A fuse link in a solar combiner box rides in this part, which swings out of a two-part housing. Positions are from the swing axis, box upright.

- Link: 10.3 mm across, 38 mm long. Its axis is 8 mm behind; it spans 16 mm below to 22 mm above. It is drawn out by hand when open.
- Housing: 17.7 mm wide outside, 15.3 mm inside, 3.75 mm pivot bores in both sides, face 11.5 mm forward. Its curved wall has 26.5 mm radius and two bumps of 1.5 mm radius, 21° below and 46° above straight back.
- Live jaws, 9.9 mm apart, grip both ends 5 mm. The upper lips reach to 3 mm behind the axis.
- It opens 75° by finger and stays put at both ends, even empty.
- The shut lid is 29.5 mm before the face.
- 500 V DC, 15 A, 60 °C air; no finger may reach the jaws.
- 120,000 a year.

One moulding has to be handle, shield, sleeve and catch. Glass-filled, flame-retardant nylon suits the warm contacts and is springy enough for the catch.

The front block fills the window. It is 14.8 mm wide, and its upper end is an arc of 26.1 mm radius, so it turns 0.4 mm inside the curved wall. It is cored from both sides to a 1.5 mm web.

The sleeve's ring starts 6 mm above the link's foot and ends 11.5 mm short of its top, clear of both pairs of jaws. Its bore widens upward, which lets the slide draw and the link come out. Below the ring only an 8 mm wide spine runs on, to a foot that fits between the jaws and stops the link.

A sprung arm carries a nub over the bumps. It is 1.7 mm thick, about 16 mm long and lifts 0.9 mm: 1.5 x 1.7 x 0.9 / 16² = 0.9% strain. Its wear is to be tested.

The 3.5 mm pivot pins are moulded on, as the housing closes round them. The tab's tip stands 3.3 mm off the face.

The model, in FreeCAD:

```python
"""Fuse carrier, shut. X is up, Y forward; the swing axis runs along Z through PIVOT, not through the origin."""

import math

import FreeCAD as App
import Part
from FreeCAD import Vector

RIB_DRAFT = 0.5
NOSE = 22.5
HOLDER_W = 17.7
HOLDER_FACE = 51.5
SHELL = 1.5
SIDE = 1.2
FUSE_L = 38
FUSE_FOOT = -21.5
FUSE_Y = 32
SLEEVE_L, SLEEVE_BORE, SLEEVE_RING = 43, (10.5, 11.3), (6, 26.5)
PIVOT = (-5.5, 40)
PIVOT_D = 3.5
CARRIER_W, SPINE_W, CARRIER_BACK = 14.8, 8, 37.2  # behind its front block the carrier passes between the jaws
KNUCKLE, KNUCKLE_R = (5.5, 54), 2.5
HUB, DRUM = HOLDER_FACE - PIVOT[1], NOSE - SHELL - PIVOT[0]  # the carrier turns in a drum, whose wall keeps the fuse down in its sleeve
DETENT_AT, DETENT_T, DETENT_ROOT, DETENT_LIFT, NUB_R, BUMP_R = 245, 1.7, 0, 0.9, 1, 1.5  # shut and open, 6 N at the tab
X_AXIS, Z_AXIS = Vector(1, 0, 0), Vector(0, 0, 1)


def taper(z0, z1):
    return abs(z1 - z0) * math.tan(math.radians(RIB_DRAFT))


def pull(points, z0, z1, last_upright=False):
    """Extrudes a counterclockwise polygon with draft: it narrows as it goes."""
    count = len(points)
    normals, shifts = [], []
    for i in range(count):
        (ax, ay), (bx, by) = points[i], points[(i + 1) % count]
        length = math.hypot(bx - ax, by - ay)
        normals.append(((ay - by) / length, (bx - ax) / length))
        shifts.append(taper(z0, z1))
    if last_upright:
        shifts[-1] = 0
    start = [Vector(px, py, z0) for px, py in points]
    end = []
    for i, (px, py) in enumerate(points):
        (ax, ay), (bx, by) = normals[i - 1], normals[i]
        a, b = shifts[i - 1], shifts[i]
        det = ax * by - ay * bx
        end.append(Vector(px + (a * by - b * ay) / det, py + (b * ax - a * bx) / det, z1))
    loops = [start, end]
    for i in range(count):
        j = (i + 1) % count
        loops.append([start[i], start[j], end[j], end[i]])
    faces = [Part.Face(Part.makePolygon(loop + [loop[0]])) for loop in loops]
    return Part.Solid(Part.Shell(faces))


def span(x0, x1, y0, y1, z0, z1, last_upright=False):
    """A drafted block on a rectangle between two corners; its last side is the one at x0."""
    return pull([(x0, y0), (x1, y0), (x1, y1), (x0, y1)], z0, z1, last_upright)


def disc(centre, radius, z0, z1, start=0, sweep=360, hole=False):
    """A drafted disc or sector: it narrows as it goes, or widens if it is a hole."""
    far = radius + taper(z0, z1) * (1 if hole else -1)
    low, high = (radius, far) if z1 > z0 else (far, radius)
    base = Vector(centre[0], centre[1], min(z0, z1))
    cone = Part.makeCone(low, high, abs(z1 - z0), base, Z_AXIS, sweep)
    return cone.rotated(base, Z_AXIS, start)


def on_drum(radius, angle):
    a = math.radians(angle)
    return PIVOT[0] + radius * math.cos(a), PIVOT[1] + radius * math.sin(a)


NUB_PATH = DRUM - BUMP_R - NUB_R + DETENT_LIFT
ARM_R = DRUM - BUMP_R - 0.4  # the detent's arm clears the bumps


def sleeve_bore():
    return Part.makeCone(SLEEVE_BORE[0] / 2, SLEEVE_BORE[1] / 2, SLEEVE_L, Vector(FUSE_FOOT, FUSE_Y, 0), X_AXIS)


def carrier_block(wall, back, z0, z1):
    """The carrier's front block, which fills the window."""
    px, py = PIVOT
    front = span(px, px + DRUM, back, py + HUB - wall, z0, z1, last_upright=True)
    front = front.common(disc(PIVOT, DRUM - 0.4 - wall, z0, z1, start=180))
    hub = disc(PIVOT, HUB - wall, z0, z1, start=90, sweep=180)
    hub = hub.common(span(px - 2 * HUB, px + HUB, back, py + 2 * HUB, z0, z1))
    return front.fuse(hub).removeSplitter()


half, ring, (x, y) = CARRIER_W / 2, SLEEVE_BORE[0] / 2 + SHELL, KNUCKLE
nub, top = on_drum(NUB_PATH, DETENT_AT), NOSE - SHELL

# cored from both sides
block = carrier_block(0, CARRIER_BACK, 0, half)
core = carrier_block(SHELL, FUSE_Y + ring + 0.2, half, SHELL / 2)
core = core.cut(disc(PIVOT, PIVOT_D / 2 + 0.4, half, SHELL / 2, start=270, hole=True))
block = block.cut(core)

# the detent's sprung arm, and the spine and foot under the fuse
z = SPINE_W / 2
arm = disc(PIVOT, ARM_R, 0, z).cut(disc(PIVOT, ARM_R - DETENT_T, 0, z, hole=True))
arm = arm.common(span(nub[0] - NUB_R / 2, DETENT_ROOT + 3, 0, FUSE_Y, 0, z))
arm = arm.multiFuse([
    span(DETENT_ROOT, DETENT_ROOT + 3, PIVOT[1] - ARM_R + DETENT_T, FUSE_Y - ring + 1, 0, z),
    disc(nub, NUB_R, 0, z, start=60),
    span(FUSE_FOOT - SIDE, FUSE_FOOT + FUSE_L - 3.5, FUSE_Y - ring - 0.1, FUSE_Y - ring + 2.5, 0, z),
    span(FUSE_FOOT - SIDE, FUSE_FOOT, FUSE_Y - ring, FUSE_Y + 2.5, 0, z),
]).removeSplitter()

pivot = Part.makeCylinder(PIVOT_D / 2, HOLDER_W / 2 - 0.1, Vector(PIVOT[0], PIVOT[1], 0))

# finger tab
z = HOLDER_W / 2 - 0.2
tab = disc(KNUCKLE, KNUCKLE_R, 0, z, start=90, sweep=270)
tab = tab.multiFuse([
    pull([(x, y - 1), (top, y + 0.8), (top, y + KNUCKLE_R), (x, y + KNUCKLE_R)], 0, z, last_upright=True),
    span(x - 1.5, x + 1.5, HOLDER_FACE - 1, y - 1, 0, half - 0.1),
])
tab = tab.cut(disc(KNUCKLE, 1.1, HOLDER_W / 2, 0)).removeSplitter()

carrier = block.multiFuse([pivot, tab, arm]).removeSplitter()
carrier = carrier.fuse(carrier.mirror(Vector(0, 0, 0), Z_AXIS)).removeSplitter()

seat = Vector(FUSE_FOOT + SLEEVE_RING[0], FUSE_Y, 0)
sleeve = Part.makeCylinder(ring, SLEEVE_RING[1] - SLEEVE_RING[0], seat, X_AXIS).rotated(seat, X_AXIS, 90)
carrier = carrier.fuse(sleeve).removeSplitter()
carrier = carrier.cut(sleeve_bore())

result = carrier.removeSplitter()
Part.show(result)
```
